A gripper jaw has an oval cylinder bore, open at its outer end. This part closes it and also stops the jaw when it shuts. Datum: the jaw's outer face and the bore's axis.

- Jaw face: 32.2 mm wide, 17.2 mm high. Bore: 28 × 14.5 mm, with round ends.
- Four countersunk M2 × 6 screws, at ±13.5 mm across and ±6 mm up.
- A finger block on the jaw overhangs the face by 2.5 mm, from 8.6 mm above the axis. Nothing may stand out beyond it.
- When shut, the fixed piston's face must be met 4 mm inside the bore. Two M4 nuts, 7 mm across flats, and their rod ends stand 3.9 mm out of that face, at ±6.75 mm.
- Seal: an O-ring of 1.5 mm cord.
- Air at up to 8 bar pushes it outward; 900 a year.

At 8 bar the 361 mm² bore pushes this plate out with 289 N, or 72 N on each M2 screw. That is about 35 MPa in the thread, so aluminium and four small screws will do. I mill it from 6061 and anodise it.

The plate is 2.5 mm thick, to end flush with the finger block, and 17.1 mm high, to slip in under it. An oval spigot 4 mm long and 14.4 mm high locates it in the bore, and its end face is the stop.

The O-ring lies in a groove 2 mm wide, cut to an oval 12.1 mm high. That squeezes the cord by 20%, which suits a seal that doesn't slide.

The nuts need a place to go when the jaw shuts. A pocket 9 mm high and 4.5 mm deep clears the rod ends by 0.6 mm and leaves a 2 mm floor.

CAD program (CadQuery, mm):

```python
"""End plate."""

import cadquery as cq

CLEARANCE = {2: 2.4, 2.5: 2.9, 3: 3.4, 6: 6.6}  # ISO 273, medium
SUNK_HEAD = {2: 4.48, 2.5: 5.6, 3: 6.72}  # ISO 10642
SMALL_M = 2
LEAD_IN = 0.3
JAW_W = 32.2
OVAL_W, OVAL_H = 28, 14.5  # the jaw's bore
OVAL_FLAT = OVAL_W - OVAL_H
GLAND_W = 2
PLUG_GLAND_H = 12.1
END_T, END_H, END_CORNER = 2.5, 17.1, 1
END_SCREW_Y, END_SCREW_Z = 13.5, 6
PLUG_L, PLUG_H, PLUG_LAND = 4, OVAL_H - 0.1, 0.9
NUT_ROOM_H, NUT_ROOM_DEPTH = 9, 4.5

END_SCREWS = [(i * END_SCREW_Y, j * END_SCREW_Z) for i, j in ((1, 1), (-1, 1), (-1, -1), (1, -1))]


def level(z):
    return cq.Workplane("XY", origin=(0, 0, z))


def oval(height, z, length):
    return level(z).slot2D(OVAL_FLAT + height, height).extrude(length)


plug_end = (
    oval(PLUG_H, -PLUG_L, PLUG_L - PLUG_LAND - GLAND_W)
    .faces("<Z")
    .edges()
    .chamfer(LEAD_IN)
)

plate = (
    level(0)
    .rect(JAW_W, END_H)
    .extrude(END_T)
    .edges("|Z")
    .fillet(END_CORNER)
    .union(oval(PLUG_GLAND_H, -PLUG_L, PLUG_L))
    .union(oval(PLUG_H, -PLUG_LAND, PLUG_LAND))
    .union(plug_end)
    .cut(oval(NUT_ROOM_H, -PLUG_L, NUT_ROOM_DEPTH))
    .faces(">Z")
    .workplane(origin=(0, 0, END_T))
    .pushPoints(END_SCREWS)
    .cskHole(CLEARANCE[SMALL_M], SUNK_HEAD[SMALL_M], 90)
)

result = plate
```
